- Sets the height of a hydraulic motor's rotor above its lower cover.
- Lies on a thrust bearing, 40 × 60 × 13 mm, in a pocket 15 mm deep and 61 mm wide at this height.
- The rotor's shoulder rests on it and must ride 0.04 mm above the cover's face; pocket and bearing vary by more than that.
- The 40 mm shaft passes through, with a small round corner under the shoulder.
- The rotor's vane slots begin 21.5 mm from the axis and are open underneath; oil should not escape there.
- Load: up to 22 kN, turning with the shaft.
- One per motor, 300 motors a year.

Nominally the gap to fill is 15 + 0.04 − 13 = 2.04 mm. No stock washer can hold 0.04 mm when pocket and bearing both vary, so the ring is parted from tempered 42CrMo4 tube and its faces are ground for each motor, after measuring.

It is 60 mm outside, the same as the bearing, and so stays free in the 61 mm pocket while covering the inner part of the vane slots. The bore is 40.1 mm, an easy slide on the shaft. Less the eight vane slots above it and the chamfer, 22 kN is about 20 MPa, so stiffness and flatness matter here, not strength.

One edge of the bore has a 0.5 mm chamfer, which goes toward the rotor. Without it the ring would ride on the round corner under the shoulder, sit tilted and spoil the clearance.

The model, in CadQuery:

```python
"""Bearing shim."""

import cadquery as cq

RUN = 0.05  # clearance on each side of the shaft, added to the bore
LEAD = 0.5  # lead-in chamfer
JOURNAL_D = 40
BEARING_D = 60
BEARING_H = 13
POCKET_DEPTH = 15
PLAY_BELOW = 0.04
BEARING_SHIM = POCKET_DEPTH + PLAY_BELOW - BEARING_H  # ground to suit the measured pocket and bearing


def flat_ring(bore, outside, thickness):
    return cq.Workplane("XY").circle(outside / 2).circle(bore / 2).extrude(thickness)


bore = JOURNAL_D + 2 * RUN
shim = (
    flat_ring(bore, BEARING_D, BEARING_SHIM)
    .faces(">Z")
    .edges(cq.selectors.RadiusNthSelector(0))
    .chamfer(LEAD)  # toward the rotor, to clear the round corner of its ground shoulder
)

result = shim
```
